A small servo has to be held in a window of a cast aluminium fork, so that its belt can be tensioned.

All from the motor's axis, on the fork's flat outer face, with y along the belt:
- The window is 46 mm square. Four M4 threads lie at x = ±12, y = ±29.
- The motor's body, 40 mm square, hangs inward through the window. Its front is level with the face and has a 30 mm pilot, 2.5 mm high, and four holes for M3 on a 46 mm circle. The M3 x 8 screws come from behind, through its 5 mm flange.
- A pulley hub, 20 mm across, turns 4.5 mm outside the face.

The motor weighs 0.7 kg, and the belt pulls with up to 200 N. Allow at least 1.5 mm of adjustment either way. One per robot, 300 a year.

The motor's screws settle the thickness. At 3.04 mm, the plate just takes the 3 mm of M3 screw that come through the motor's flange, six turns of thread. The turning hub sets no limit: it is 20 mm across and lies in front of the plate's 30.2 mm hole, 5.1 mm inside its edge all round and 2 mm outside the motor's pilot. Steel holds so short a thread better than aluminium would.

The plate is 44 x 74 mm, so it bears on the fork for 14 mm beyond the window at each end. A 30.2 mm hole centres the motor on its pilot. Four slots, 8 mm long and 4.8 mm wide, run along the belt. They let the M4 screws shift by 2 mm either way, while the motor's body keeps 1 mm to the window's edge.

The plate is flat: laser cut, tapped, tumbled and zinc plated.

CAD program (OpenSCAD, mm):

```openscad
// Turn motor plate.

$fn = 96;

STRAP = 3.04;

half = [22, 37];
thickness = STRAP;
corner = 6;

pilot = 30;
circle = 46;  // bolt circle
screw = 3;

wrist_plate_holes = [12, 29];
slot_length = 8;
slot_width = 4.8;

// Children evenly spaced on a pitch circle about z.
module ring(circle, count, first = 45) {
    for (k = [0 : count - 1])
        rotate(first + 360 * k / count)
            translate([circle / 2, 0])
                children();
}

module oblong(half, radius) {
    offset(r = radius)
        square(2 * [half[0] - radius, half[1] - radius], center = true);
}

module slot(length, width) {
    hull()
        for (y = [-1, 1])
            translate([0, y * (length - width) / 2])
                circle(d = width);
}

linear_extrude(height = thickness)
    difference() {
        oblong(half, corner);

        circle(d = pilot + 0.2);

        for (x = [-1, 1], y = [-1, 1])
            translate([x * wrist_plate_holes[0], y * wrist_plate_holes[1]])
                slot(slot_length, slot_width);

        ring(circle, 4)
            circle(d = screw);
    }
```
